A trolley's beams plug together by hand. This is the male end of a carbon tube, 40 mm outside and 36 inside. Datum: the socket's mouth; "in" is into the socket.

- Socket: 30 mm bore, 48.5 mm deep; its mouth opens to 31.4 mm over the first 1.2 mm, to lead an O-ring in. The connector's other half stands on its floor, up to 45.3 mm in, and its 16 mm shroud reaches to 39 mm in. A 3 mm key pin stands 36 mm in, its tip 11.8 mm from the axis.
- The tube starts 13 mm out.
- A collar on the socket, 40.04 mm bore, overhangs 9 mm out.
- A jaw closes from below. Its lip, 35.4 mm inside, reaches 9 mm out and pulls inward on a flank leaning 20 degrees, which meets the 40 mm diameter 2.5 mm out. It draws the joint shut with 2200 N.
- Connector plug: body 18 mm across, from 38.5 to 22.5 mm in. It is pushed against from the socket's side and must keep its angle.
- Bending: 38 N m.
- Water must stay out, and the joint must not bind when entered askew.
- 240 a year.

Turned 6061 gives the fits and the faces square to them. The nose and its shoulder come from one chucking, since they set the beam straight.

The nose is 29.92 mm and 45 mm long, but bears only on a short land at its tip and another at the mouth. Between them it is relieved to 29.2, so it can enter a little askew until the last 13 mm. A slot in the tip takes the key. An O-ring groove of 26.8 mm near the mouth squeezes a 2 mm cord by 20%.

The flange is 39.6 mm and passes under the collar, so only the nose centres the joint. Behind it a neck of 34.6 mm, with a 20-degree flank, takes the jaw's lip.

The plug rests on an inner shoulder, held by an M3 set screw. The tail is bonded 35 mm deep in the tube: two lands centre it, with 0.15 mm for glue between. Alone it would see 17 MPa at 38 N m.

The part in FreeCAD (millimetres):

```python
"""Middle spigot. z runs along the axis, out of the socket, whose mouth is at z = 7."""

import math
import FreeCAD as App
import Part
from FreeCAD import Vector

LEAD_IN = 0.5
GLUE_GAP = 0.3  # on the diameter
LAND_PLAY, LAND_L = 0.1, 3  # a land at each end of a glue spigot centres it in its tube
PLUG_PLAY = 0.08  # seats that are plugged together by hand; their anodising takes up to 0.05 of it
TUBE_D = 40
TUBE_WALL = 2
GLUE_L = 35
COLLAR_D = 52
NECK_D = 34.6
NECK_END = 16.3
FLANK_LEAN, FLANK_Z = 20, 9.5  # the wedge on which the jaw draws a joint tight, and where it meets the outside
MOUTH = 7
SPIGOT_END = 20
SPIGOT_D, SPIGOT_L, SPIGOT_WAIST = 30, 45, (29.2, -30, -6)  # relieved between two lands: diameter, from, to
SPIGOT_NOSE = MOUTH - SPIGOT_L
SPIGOT_FLANGE_D = TUBE_D - 0.4  # passes freely under the collar, which lies on the socket
JOINT_GROOVE = (26.8, 2.6, 5.25)
WAY_D, WIDE_WAY_D = 22, 30
KEY_PIN_Z = -29
KEY_TIP_R = 11.8
KEY_SLOT_W = 3.1
CONNECTOR_D = 18
CONNECTOR_L = 16
PLUG_SUNK, PLUG_SHOULDER = 6.5, (15, 3)  # the plug lies inside its spigot, against a shoulder


def lean(angle):
    return math.tan(math.radians(angle))


def groove(d, low, high):
    return turned([(d, low), (2 * d, low), (2 * d, high), (d, high)])


def chamfered(points):
    """A turned piece's (diameter, z) corners; a third number is the corner's chamfer."""
    corners = []
    for before, here, after in zip(points[-1:] + points[:-1], points, points[1:] + points[:1]):
        corner = Vector(here[0] / 2, 0, here[1])
        if len(here) == 3:
            for p in (before, after):
                corners.append(corner + (Vector(p[0] / 2, 0, p[1]) - corner).normalize() * here[2])
        else:
            corners.append(corner)
    return corners


def half_section(points):
    corners = chamfered(points)
    return Part.Face(Part.makePolygon(corners + corners[:1]))


def turned(points):
    return half_section(points).revolve(Vector(0, 0, 0), Vector(0, 0, 1), 360)


def land_d(tube):
    return tube - 2 * TUBE_WALL - LAND_PLAY


def glue_room(tube, low):
    """The waist between a glue spigot's lands: diameter, from, to."""
    return tube - 2 * TUBE_WALL - GLUE_GAP, low + LAND_L, low + GLUE_L - LAND_L


def flank(d, side=1):
    return d, side * (FLANK_Z + (TUBE_D - d) / 2 * lean(FLANK_LEAN))


def neck(side):
    """Where a lip of the jaw drops in."""
    return turned([flank(COLLAR_D, side), flank(NECK_D, side), (NECK_D, side * NECK_END), (COLLAR_D, side * NECK_END)])


def plug_seat(nose):
    """From the shoulder behind a connector's plug out to the nose of its spigot."""
    back = nose + PLUG_SUNK + CONNECTOR_L
    return [(PLUG_SHOULDER[0], back), (CONNECTOR_D + 0.1, back), (CONNECTOR_D + 0.1, nose, 0.3)]


def plug_screw(d, nose):
    """The set screw that clocks and holds a plug, opposite its joint's key."""
    return Vector(0, d / 2, nose + PLUG_SUNK + CONNECTOR_L / 2)


WAY_FLOOR = SPIGOT_NOSE + PLUG_SUNK + CONNECTOR_L + PLUG_SHOULDER[1]


def spigot_section(tube):
    fit, end = SPIGOT_D - PLUG_PLAY, SPIGOT_END + GLUE_L
    way = [(WIDE_WAY_D, end, LEAD_IN), (WIDE_WAY_D, SPIGOT_END), (WAY_D, SPIGOT_END)] if tube == TUBE_D else [(WAY_D, end, LEAD_IN)]
    return [(fit, SPIGOT_NOSE, 2), (fit, MOUTH), (SPIGOT_FLANGE_D, MOUTH, 0.3), (SPIGOT_FLANGE_D, NECK_END), (TUBE_D, NECK_END),
            (TUBE_D, SPIGOT_END, 0.3 + (TUBE_D - tube) / 3), (land_d(tube), SPIGOT_END), (land_d(tube), end, LEAD_IN),
            *way, (WAY_D, WAY_FLOOR), (PLUG_SHOULDER[0], WAY_FLOOR), *plug_seat(SPIGOT_NOSE)]


SPIGOT_SCREW = plug_screw(SPIGOT_D, SPIGOT_NOSE)
KEY_SLOT_END, KEY_SLOT_FLOOR = KEY_PIN_Z + 0.5, KEY_TIP_R - 0.5
tube = TUBE_D

part = turned(spigot_section(tube))
part = part.cut(neck(1))
part = part.cut(groove(*SPIGOT_WAIST))
part = part.cut(groove(*glue_room(tube, SPIGOT_END)))
part = part.cut(groove(*JOINT_GROOVE))

r, y = KEY_SLOT_W / 2, -KEY_SLOT_FLOOR
left, right = Vector(-r, y, KEY_SLOT_END), Vector(r, y, KEY_SLOT_END)
sides = Part.makePolygon([left, Vector(-r, y, SPIGOT_NOSE - r), Vector(r, y, SPIGOT_NOSE - r), right])
tip = Part.Arc(left, Vector(0, y, KEY_SLOT_END + r), right).toShape()
key_slot = Part.Face(Part.Wire(sides.Edges + [tip])).extrude(Vector(0, -SPIGOT_D / 2, 0))
part = part.cut(key_slot)

part = part.cut(Part.makeCylinder(3 / 2, SPIGOT_D / 2, SPIGOT_SCREW, Vector(0, -1, 0)))

result = part.removeSplitter()
Part.show(result)
```
